When a breaker pole opens under a fault, the arc must leave the moving contact and travel into a stack of splitter plates. This part is the lower path for it, and takes the current past the heated length of the bimetal.

Positions are along (towards the plates) and up, from the lower end of the bimetal foot's free face.

- Foot: flat, 6 mm wide and 5.7 mm high, for a weld. Above it the bimetal steps 2.5 mm along, then runs straight up; stay clear.
- Open contact arm: the middle of its end is 8.4 along, 16.7 up. It swings about a pin 14.9 along, 38 up.
- Opposite horn: lowest at 20.2 along, 13.8 up, rising to 19.3 up above the plates. Keep 4 mm away.
- Plates: 24.4 to 37.4 along, the lowest underside 3.1 up, with 0.8 mm gaps between plates.
- Case slots for the edges: 23.2 to 24.3 along, 1.29 to 2.31 up, 8.2 mm across.
- Fault current: 6 kA, for up to a 10 ms half cycle.
- Quantity: 2,000,000 yearly.

One steel strip, 8 mm wide and 1 mm thick, does this with three bends. It is stamped and formed, with inner radii of 1 mm. Both dimensions suit the case slots, with 0.02 mm to spare in height and 0.2 mm in width.

From the welded foot the strip climbs to a rounded crest 2.3 mm from the open arm's end. A strip led straight from foot to plates would leave about 13 mm for the arc to jump. The climb also leans away from the bimetal.

Past the crest it slopes down. The distance to the horn is 7.6 mm at its narrowest and grows to 17 mm at the plates, so the arc is stretched as it runs. The last part lies flat under the full length of the plates, 0.8 mm below the lowest, which adds one more gap like those in the stack.

Steel melts at about 1,500 °C, copper at 1,085 °C. A full half cycle at 6 kA warms the section by roughly 0.15 µΩm × 6,000² × 0.01 s / (8 mm²)² / 3.7 MJ/m³K = 230 K, and more as its resistance climbs.

CAD program (FreeCAD, mm):

```python
"""Arc runner. X runs along and Y up; the lower end of the bimetal foot's free face is at X -22.4, Y 10."""

import math

import FreeCAD as App
import Part
from FreeCAD import Vector

STRAP_R = 1
RUNNER, RUNNER_T, RUNNER_W = [(-21.9, 10), (-21.9, 14.2), (-15, 24.8), (-3, 11.8), (15, 11.8)], 1, 8
line = [Vector(x, y, -RUNNER_W / 2) for x, y in RUNNER]
t = RUNNER_T
width = RUNNER_W
r = STRAP_R


def strip_side(points):
    """Edges and end points of the strip's right side, going along the points."""
    bend_r = r + t / 2
    d = (points[1] - points[0]).normalize()
    start = last = points[0] + Vector(d.y, -d.x, 0) * (t / 2)
    edges = []
    for a, b, c in zip(points, points[1:], points[2:]):
        d1 = (b - a).normalize()
        d2 = (c - b).normalize()
        n1 = Vector(d1.y, -d1.x, 0)
        n2 = Vector(d2.y, -d2.x, 0)
        turn = 1 if d1.cross(d2).z < 0 else -1
        tangent = b - d1 * (bend_r * math.tan(d1.getAngle(d2) / 2))
        centre = tangent + n1 * (turn * bend_r)
        p1, pm, p2 = [centre + n * (t / 2 - turn * bend_r) for n in (n1, (n1 + n2).normalize(), n2)]
        edges.append(Part.LineSegment(last, p1).toShape())
        edges.append(Part.Arc(p1, pm, p2).toShape())
        last = p2
    end = points[-1] + n2 * (t / 2)
    edges.append(Part.LineSegment(last, end).toShape())
    return edges, start, end


right, right_start, right_end = strip_side(line)
left, left_start, left_end = strip_side(line[::-1])
end_cap = Part.LineSegment(right_end, left_start).toShape()
start_cap = Part.LineSegment(left_end, right_start).toShape()
profile = Part.Wire(right + [end_cap] + left + [start_cap])
bent = Part.Face(profile).extrude(Vector(0, 0, width))

result = bent
Part.show(result)
```
